A floating roller unit hangs on two 4 mm plastic pins, each lying in a fork that is open downward. We need the piece that keeps a pin in its fork. Take the fork's lower face as datum, in mm. The pin's lowest point is 0.1 above it. A boss 4.4 across, with a pilot for a 2.2 mm thread-forming screw, ends at the same level. From boss to fork it is 5.7 inboard and 6.0 ahead; the other side of the robot is mirrored. The fork's lower face is 3.85 wide along the pin; 0.37 inboard of it swings the unit's arm, which reaches 0.9 below the datum. A cover lies 1.9 below the datum. The pin rocks through 7.5° over every floor joint, and dust gets in. Sills push it up into the fork; downward it sees at most 10 N, when a user tugs the roller's guard off. Two per robot, 2,000,000 a year.

Only 1.9 mm of height is free, so this is a flat tongue, 1.6 mm thick, with its screw head sunk flush. That leaves 0.3 mm to the cover.

The tongue runs straight from the screw to the fork, 8.3 mm away, narrowing from a radius of 3.4 to 1.5. It is symmetrical about that line, so the same piece serves both sides.

The small tip lies 0.4 mm behind the fork's inboard face and 0.8 mm from the arm, so when the unit shifts sideways, the arm meets the fork first. A tip of radius 2.2 would stand 0.27 mm past that face and only 0.1 mm from the arm, which would rub on it; 1° of turn about the single screw would close that gap too. The small tip stays behind the face up to 4° of turn, and a jig holds the tongue in line while its screw is driven.

At 10 N the section beside the screw's head bends with 10 × 6.1 = 61 N mm. Its modulus is 5.9 × 1.6² / 6 = 2.5 mm³, which gives 24 MPa. Acetal carries that, and it slides well against the rocking pin when dust has carried off any grease. It is injection moulded as a plain plate with one countersunk hole.

CAD program (FreeCAD, mm):

```python
"""Pivot clamp. Drawn from its screw toward the fork that it closes."""

import math
import FreeCAD as App
import Part
from FreeCAD import Vector

THIN = 1.6
SMALL = 2.2  # thread-forming screws for plastics
CLEAR = {SMALL: 2.5}
SINK_D = 4.4
FLOAT_Y = -48
FLOAT_X = 56
CLAMP_AT = (66, -42)


def hull(*circles):
    """A taut band round circles (x, y, r), which are listed anticlockwise."""
    turns = [math.atan2(b[1] - a[1], b[0] - a[0]) - math.acos((a[2] - b[2]) / math.dist(a[:2], b[:2])) for a, b in zip(circles, circles[1:] + circles[:1])]
    on = lambda c, t: Vector(c[0] + c[2] * math.cos(t), c[1] + c[2] * math.sin(t), 0)
    edges = []
    for k, circle in enumerate(circles):
        first, last = turns[k - 1], turns[k]
        edges.append(Part.Arc(on(circle, first), on(circle, first + (last - first) % math.tau / 2), on(circle, last)).toShape())
        edges.append(Part.LineSegment(on(circle, last), on(circles[(k + 1) % len(circles)], last)).toShape())
    return Part.Face(Part.Wire(edges))


def countersink(face, back):
    """A screw's clearance hole up from face to back, with its countersink at face."""
    d = CLEAR[SMALL]
    lead = (SINK_D - d) / 2
    sink = Part.makeCone(SINK_D / 2, d / 2, lead, Vector(0, 0, face))
    hole = Part.makeCylinder(d / 2, back - face - lead, Vector(0, 0, face + lead))
    return sink.fuse(hole)


clamp = hull((0, 0, 3.4), (math.dist(CLAMP_AT, (FLOAT_X + 4.3, FLOAT_Y)), 0, 1.5)).extrude(Vector(0, 0, -THIN))  # its tip stays behind the fork's face, clear of the unit's arm
clamp = clamp.cut(countersink(-THIN, 0))

result = clamp
Part.show(result)
```
